Holds the rear half of a lift-out cargo box above the electronics in a drone. Heights from the ground, x and y from the pod's centre, y rearward.

- Box: 270 x 182 x 135, corners rounded 16, centred, underside at z 484; 2 kg loaded. It must drop in by hand and not rattle.
- Floor: top face z 385.5, M3 nuts at (±111, 68) and (±111, 86).
- Two circuit boards run under the box's rear edge, from x -81 to 39 and from x 44 to 100, with leads up to z 470; keep that way open.
- A matching front cradle ends in two lugs, top face at z 494, with pilot holes for 2.9 mm screws at (±141.1, 0). Tie the two together there.
- Landing load: 5 g on the box, shared by both cradles.
- 40 a year.

The box sits almost 100 mm above the floor with two boards in between, so the cradle is a portal: two legs, and a bridge that starts at z 478. Between the legs 210 mm stays free.

Walls are 2 mm PA12, sintered, so each leg can be an upright angle that turns into a corner guide without any joint. Each leg has a foot with two screws and a braced ledge 2.5 mm thick under the box's corner. At 5 g the box weighs 98 N, about 25 N per ledge.

The guides stand 0.6 mm off the box and rise to z 570, 86 mm up its sides, so it cannot tip out. Their side walls thin towards the top as a lead-in.

The legs alone could sway forward and back. Two arms therefore run along the box's sides to lugs 3 mm thick, which lie on the front cradle's lugs and are screwed down, closing a frame round the box.

The part in build123d (millimetres):

```python
"""Rear cradle."""

from build123d import *

CUT = Mode.SUBTRACT
BASE = (Align.CENTER, Align.CENTER, Align.MIN)
UP = Vector(0, 0, 1)
SIDES = (-1, 1)
CLEAR = {2.2: 2.5, 2.9: 3.4, 3: 3.4, 4: 4.5}  # clearance holes
FLOOR_Z = 384
FLOOR_T = 1.5
DECK = FLOOR_Z + FLOOR_T
BOX_SIZE = (270, 182, 135)
BOX_Z = 484
BOX_PLAY = 0.6
CRADLE_SCREWS = [(s * 111, y) for s in SIDES for y in (68, 86)]
CRADLE_TOP, ARM_DEPTH, ARM_JOINT = 570, 30, BOX_Z + 10


def block(x, y, z, mode=Mode.ADD):
    """A box between three pairs of limits."""
    with Locations(tuple(sum(pair) / 2 for pair in (x, y, z))):
        Box(*(abs(b - a) for a, b in (x, y, z)), mode=mode)


def bosses(points, way, d, length, mode=Mode.ADD):
    """Cylinders that start at the points and run along way."""
    with Locations(*[Plane(p, z_dir=way).location for p in points]):
        Cylinder(d / 2, length, align=BASE, mode=mode)


def bores(points, way, d, depth):
    bosses(points, way, d, depth, CUT)


def level(points, z):
    return [(x, y, z) for x, y in points]


GUIDE_X, GUIDE_Y = BOX_SIZE[0] / 2 + BOX_PLAY, BOX_SIZE[1] / 2 + BOX_PLAY
ARM_SCREWS = [(s * (GUIDE_X + 5.5), 0) for s in SIDES]


def cradle(lug):
    """Two legs with corner guides and ledges for the box, on the +y side, joined by a bridge; two arms reach to the other cradle."""
    with BuildPart() as p:
        leg = CRADLE_SCREWS[-1][0] + 8
        block((leg - 14, leg + 2), (61, GUIDE_Y + 2), (DECK, DECK + 3))
        with BuildSketch(Plane.YZ.offset(leg)):
            Polygon((61, DECK), (GUIDE_Y + 2, DECK), (GUIDE_Y + 2, BOX_Z), (64, BOX_Z), (72, 420), align=None)
        extrude(amount=2)
        with BuildSketch(Plane.XZ.offset(-GUIDE_Y)):
            Polygon((leg - 14, DECK), (leg + 2, DECK), (leg + 2, 440), (GUIDE_X + 2, 470), (GUIDE_X + 2, CRADLE_TOP), (leg - 10, CRADLE_TOP),
                    (leg - 22, BOX_Z + 10), (0, BOX_Z + 10), (0, BOX_Z - 6), (leg - 24, BOX_Z - 6), (leg - 14, BOX_Z - 24), align=None)
        extrude(amount=-2)
        block((leg, GUIDE_X + 2), (64, GUIDE_Y), (BOX_Z - 2.5, BOX_Z))
        block((0, leg - 20), (GUIDE_Y, GUIDE_Y + 7), (BOX_Z - 6, BOX_Z - 4))
        with BuildSketch(Plane.XZ.offset(-64)):
            Polygon((GUIDE_X, BOX_Z), (GUIDE_X + 2, BOX_Z), (GUIDE_X + 2, CRADLE_TOP), (GUIDE_X + 1.2, CRADLE_TOP), (GUIDE_X, CRADLE_TOP - 6), align=None)
        extrude(amount=64 - GUIDE_Y)
        with BuildSketch(Plane.XZ.offset(-64)):
            Polygon((leg, BOX_Z), (leg, BOX_Z - 26), (GUIDE_X + 2, BOX_Z - 2.5), (GUIDE_X + 2, BOX_Z), align=None)
        extrude(amount=-2)
        with BuildSketch(Plane.YZ.offset(GUIDE_X)):
            Polygon((5.5, BOX_Z), (65, BOX_Z), (65, BOX_Z + ARM_DEPTH), (5.5, ARM_JOINT + 4), align=None)
        extrude(amount=2)
        block((GUIDE_X, GUIDE_X + 8), (5.5, 75), (BOX_Z, BOX_Z + 1.5))
        block((GUIDE_X, GUIDE_X + 10), (-5, 16), lug)
        mirror(about=Plane.YZ)
        bores(level(CRADLE_SCREWS, DECK), UP, CLEAR[3], 3)
    return p.part


with BuildPart() as p:
    add(cradle((ARM_JOINT, ARM_JOINT + 3)))
    bores(level(ARM_SCREWS, ARM_JOINT), UP, CLEAR[2.9], 3)

result = p.part
```
